Compressed air at up to 7 bar enters a small vacuum pump through this part, which sits fixed in the end wall of a moulded polyamide housing, inside a boss of 20.5 mm. From its outer face, a G1/8 fitting to ISO 228 screws in with a 6 mm stud; from its inner face, 17 mm further in, a nozzle's nose of 11.9 mm slides 6.8 mm deep, carrying a 1.5 mm O-ring in a groove 9.6 mm across. The nozzle is pushed in blind and changed from time to time, and the fitting is tightened with a spanner.

A tightened pipe thread and a seal that gets pushed in repeatedly both want metal, so the bush is turned from C360 brass. It is 15.5 mm across, which leaves 2.5 mm of polyamide round it in the boss.

The G1/8 thread runs 8.5 mm from the outer face, enough for the 6 mm stud. The other 8.5 mm is a 12 mm seat. Against the 9.6 mm groove it leaves 1.2 mm for the 1.5 mm cord, a squeeze of 20 %. The O-ring stands about 12.6 mm across before it enters, so the seat opens to 12.8 mm with a gentle lead of 20° a side.

At 7 bar the air pushes outward with 0.7 × 113 = 79 N. A groove round the outside, 2 mm wide and 1 mm deep, fills with polyamide and takes this on 46 mm², or 1.7 MPa. A knurl resists the spanner.

The model, in FreeCAD:

```python
"""Inlet bush."""

import math

import FreeCAD as App
import Part
from FreeCAD import Vector

G1_8 = 9.728
LEAD_IN = 0.4
PORT_CHAMFER = 0.2
BUSH_D, BUSH_L = 15.5, 17
BUSH_GROOVE_D, BUSH_GROOVE_W, BUSH_GROOVE_Z = 13.5, 2, 4
SEAT_D, SEAT_DEPTH, SEAT_LEAD_ANGLE = 12, 8.5, 40


def ring(inner, outer, start, end):
    """A groove or collar."""
    base = Vector(0, 0, start)
    return Part.makeCylinder(outer / 2, end - start, base).cut(Part.makeCylinder(inner / 2, end - start, base))


def bush_blank():
    """The inlet bush's outside, with a groove that anchors it in the housing. The knurl is not modelled: the drawing must call for it."""
    blank = Part.makeCylinder(BUSH_D / 2, BUSH_L)
    return blank.cut(ring(BUSH_GROOVE_D, BUSH_D, BUSH_GROOVE_Z, BUSH_GROOVE_Z + BUSH_GROOVE_W))


bush = bush_blank()

# air inlet, G1/8 to ISO 228
bush = bush.cut(Part.makeCylinder(G1_8 / 2, BUSH_L))
bush = bush.cut(Part.makeCone(G1_8 / 2 + PORT_CHAMFER, G1_8 / 2, PORT_CHAMFER))

# seat of the first nozzle
lead_depth = LEAD_IN / math.tan(math.radians(SEAT_LEAD_ANGLE / 2))
bush = bush.cut(Part.makeCylinder(SEAT_D / 2, SEAT_DEPTH, Vector(0, 0, BUSH_L - SEAT_DEPTH)))
bush = bush.cut(Part.makeCone(SEAT_D / 2, SEAT_D / 2 + LEAD_IN, lead_depth, Vector(0, 0, BUSH_L - lead_depth)))

result = bush.removeSplitter()
Part.show(result)
```
